Operators want to read where a slide stands along a 1.5 m bridge module. The scale lies on the top of one side wall, which is 6 mm wide and has M3 threads 3 mm in from the outer face, at 40, 400, 760, 1,120 and 1,480 mm from the motor's face. The wall runs from 12 to 1,510. The slide's middle travels from 320 to 1,220 and passes over the scale with a groove that runs from 22 to 9 mm in from the outer face and leaves 2 mm above the wall. The slide carries a plate 146 mm long, centred on it, which hides the scale behind it. The motor plate and an end cap close the two ends of the wall and reach across the ends of the scale. No load acts on it, but it sees dust and wiping. Thirty are needed a year.

The groove leaves 2 mm above the wall, so thickness comes first. Sheet 5052 of 1.21 mm leaves 0.8 mm under the moving slide and is stiff enough to overhang the 6 mm wall. The strip is 21 mm wide, 1 mm less than the groove allows, which makes room for marks beside the screw heads.

It is in one piece, so there is no joint to catch the slide. The full 1,498 mm of the wall would leave no play between the motor plate and the end cap, and a strip cut 0.5 mm too long would hold the cap off the wall. So it is 1,496 mm long, from 13 to 1,509, with 1 mm of play at each end. Five 3.4 mm holes match the threads.

The same laser that cuts the outline engraves the marks: lines 0.2 mm wide, 5 mm long and 0.3 mm deep, every 10 mm from 220 to 1,320. The slide's middle is hidden, so the slide is read at an edge of its plate, 73 mm away. One edge runs from 247 to 1,147 and the other from 393 to 1,293, and the marks cover both with 27 mm to spare at each end. Marks from 270 to 1,270 would cover the travel of the middle, but either edge would be off them for 23 mm of the stroke.

Without figures an operator would have to count up to 111 like lines. So a figure 4 mm high is engraved at every hundred from 300 to 1,300, in the 7.5 mm between the marks and the inner edge. It gives the distance from the motor's face in millimetres: the slide's middle is the reading at the edge nearer the motor plus 73, or at the other edge less 73. While the edge nearer the motor stands below 304, the plate hides all or part of the 300 and no lower figure follows, so there the slide is read at the other edge. On the bridge this wall lies lowest and the motor is at the operator's right, so the figures have their tops toward the inner edge. Their strokes are 0.4 mm wide, twice the width of the marks, and as deep. Anodising follows and protects the engraved lines as well as the face, so wiping can't remove them as it would a print.

The part in build123d (millimetres):

```python
"""Scale strip. x is measured from the motor's face; the wall's outer face is y = 84 and its top is z = 0."""

from types import SimpleNamespace as Sizes
from build123d import *

SHEET = 1.52
CLEAR = {3: 3.4, 4: 4.5, 5: 5.5, 6: 6.6, 8: 9}
WALL_UPPER = 6
END_T = 12
RAIL_20 = Sizes(w=20, h=15.5, screw=5, length=14, hole=6, head=9.5, sink=8.5, gap=6, block_w=42, block_l=69, steel_l=48, holes=32, deep=7)
BALL_20 = Sizes(d=20, nut=39, flange=62, flat=46, pcd=50, angles=(-30, 30), drive=12, fixed=(15, 32, 18), loose=(15, 32, 9), groove=14.3, lock=24)
SERVO_80 = Sizes(square=80, length=95, pilot=70, pcd=90, shaft=19, shaft_l=35, flange=8, screw=5, coupling=39, watts=750, torque=2.39)
WIDE = dict(half=84, axis=35, rail=RAIL_20, rail_y=52.5, ball=BALL_20, tunnel=32, cover=57, crown=46, cover_screw=38, wing=(59, 75), wing_screws=((-36, 0, 36), 67), cap_screws=(28, 32),
            lane_l=124, wing_l=90, wing_dowel=11)
X_MOTOR_X = 777
HEAD_X = 66
X_END_COVER = 213
X = Sizes(**WIDE, name="X", servo=SERVO_80, lead=20, nut_l=47, start=END_T, end=1510, rails=(224, 1316), far=1317, at=X_MOTOR_X - HEAD_X, stroke=(320, 1220), bulkheads=(X_END_COVER, 1327, 1498),
          mounts=(150, 380, 600, 900, 1150, 1400), dowels=(260, 1250), sensor_side=0)
STRIP_T = 1.21
STRIP_IN = 63
STRIP_PLAY = 1  # at each end, to the motor plate and the end cap
STRIP_SCREWS = (40, 400, 760, 1120, 1480)
TICK_PITCH = 10
FIGURE_PITCH = 100
FIGURE_Y = STRIP_IN + 3.75  # midway between the inner edge and the marks
FIGURE_H, FIGURE_LINE, DIGIT_PITCH = 4, 0.4, 3
STROKES = ((0, 2), (-1, 1), (1, 1), (0, 0), (-1, -1), (1, -1), (0, -2))  # a digit's seven strokes, across and up; the level ones lie at 0 across
DIGITS = ("1110111", "0010010", "1011101", "1011011", "0111010", "1101011", "1101111", "1010010", "1111111", "1111011")  # strokes of 0 to 9
UP = (0, 0, 1)
LOW, CUT = (Align.CENTER, Align.CENTER, Align.MIN), Mode.SUBTRACT


def facing(point, way):
    return Plane(origin=point, z_dir=way).location


def block(x0, x1, y0, y1, z0, z1, mode=Mode.ADD):
    with Locations(((x0 + x1) / 2, (y0 + y1) / 2, (z0 + z1) / 2)):
        Box(abs(x1 - x0), abs(y1 - y0), abs(z1 - z0), mode=mode)


def bosses(points, way, d, length, mode=Mode.ADD):
    with Locations(*[facing(p, way) for p in points]):
        Cylinder(d / 2, length, align=LOW, mode=mode)


def holes(points, way, d, depth):
    bosses(points, way, d, depth, CUT)


def tick_places():
    """The slide is read at the edges of its plate, 73 to each side of its middle."""
    return range(X.stroke[0] - 100, X.stroke[1] + 101, TICK_PITCH)


def figure_strokes(level):
    """Middles of the level or the upright strokes. On the bridge x points to the operator's left and y down, so the figures run and rise the other way."""
    half, strokes = (FIGURE_H - FIGURE_LINE) / 4, []
    for x in tick_places():
        if x % FIGURE_PITCH == 0:
            figure = str(x)
            for k, digit in enumerate(figure):
                across = (k - (len(figure) - 1) / 2) * DIGIT_PITCH
                strokes += [(x - across - a * half, FIGURE_Y - b * half, STRIP_T) for (a, b), cut in zip(STROKES, DIGITS[int(digit)]) if cut == "1" and (a == 0) == level]
    return strokes


with BuildPart() as strip:
    block(X.start + STRIP_PLAY, X.end - STRIP_PLAY, STRIP_IN, X.half, 0, STRIP_T)
    holes([(x, X.half - WALL_UPPER / 2, 0) for x in STRIP_SCREWS], UP, CLEAR[3], SHEET)
    with Locations(*[(x, STRIP_IN + 10, STRIP_T) for x in tick_places()]):
        Box(0.2, 5, 0.6, mode=CUT)
    stroke = (FIGURE_H + FIGURE_LINE) / 2
    with Locations(*figure_strokes(True)):
        Box(stroke, FIGURE_LINE, 0.6, mode=CUT)
    with Locations(*figure_strokes(False)):
        Box(FIGURE_LINE, stroke, 0.6, mode=CUT)

result = strip.part
```
